Two of these nuts clamp a suction cup holder in a robot's tool plate, one on each side, so we need 8,000 a year. The holder's body is threaded M18 x 1. The plate is 10 mm thick with an 18.5 mm hole. Thread is left for two nuts of at most 9 mm each.

Fitters tighten them to 15 N·m with an open-ended spanner, and shift them to set the holder's height. A sideways knock on the holder tries to tilt it in the plate with 8.4 N·m. The nuts work in a dry hall with flour dust. It should not matter which way up a nut is fitted.

The narrow ring round the 18.5 mm hole decides the width. A 22 mm hexagon has a flat face from 18.6 out to 21.6 mm, which leaves 95 mm² of seat. At 15 N·m the clamp force is about 15/(0.2 × 0.018) = 4.2 kN, or 44 MPa on that ring. Resisting the tilt takes only 8.4 N·m/10.8 mm = 0.8 kN.

The height is 6 mm, six turns of thread, and leaves room to adjust. Free-cutting steel hexagon bar needs only facing, bevelling, drilling, tapping and parting off, then nickel plating for the hall.

Both faces have the same 20° bevel and 0.3 mm thread chamfer, so the nut fits either way round. The corners are trimmed to 25 mm.

The model, in CadQuery:

```python
"""Lock nut."""

from math import cos, radians, tan
import cadquery as cq

edge = 0.3  # edge break and lead-in
fine_edge = 0.2  # the same beside narrow seats
hex_bevel = 20  # cone that takes the corners off a hexagon's face
nut_flats, nut_corners = 22, 25
sleeve_d = 18
nut_height = 6


def bevel(flats, d, z=0, way=1):
    """Outline of the cone on a hexagon's face at z, out to the diameter d."""
    face = flats / 2 - fine_edge
    return [(face, z), (d / 2, z + way * (d / 2 - face) * tan(radians(hex_bevel)))]


d = sleeve_d
height = nut_height

turned = (
    cq.Workplane("XZ")
    .polyline([
        (d / 2, edge), (d / 2 + edge, 0), *bevel(nut_flats, nut_corners),
        *bevel(nut_flats, nut_corners, height, -1)[::-1], (d / 2 + edge, height), (d / 2, height - edge)])
    .close()
    .revolve(360, (0, 0, 0), (0, 1, 0))
)

result = (
    cq.Workplane("XY")
    .polygon(6, nut_flats / cos(radians(30)))
    .extrude(height)
    .intersect(turned)
)
```
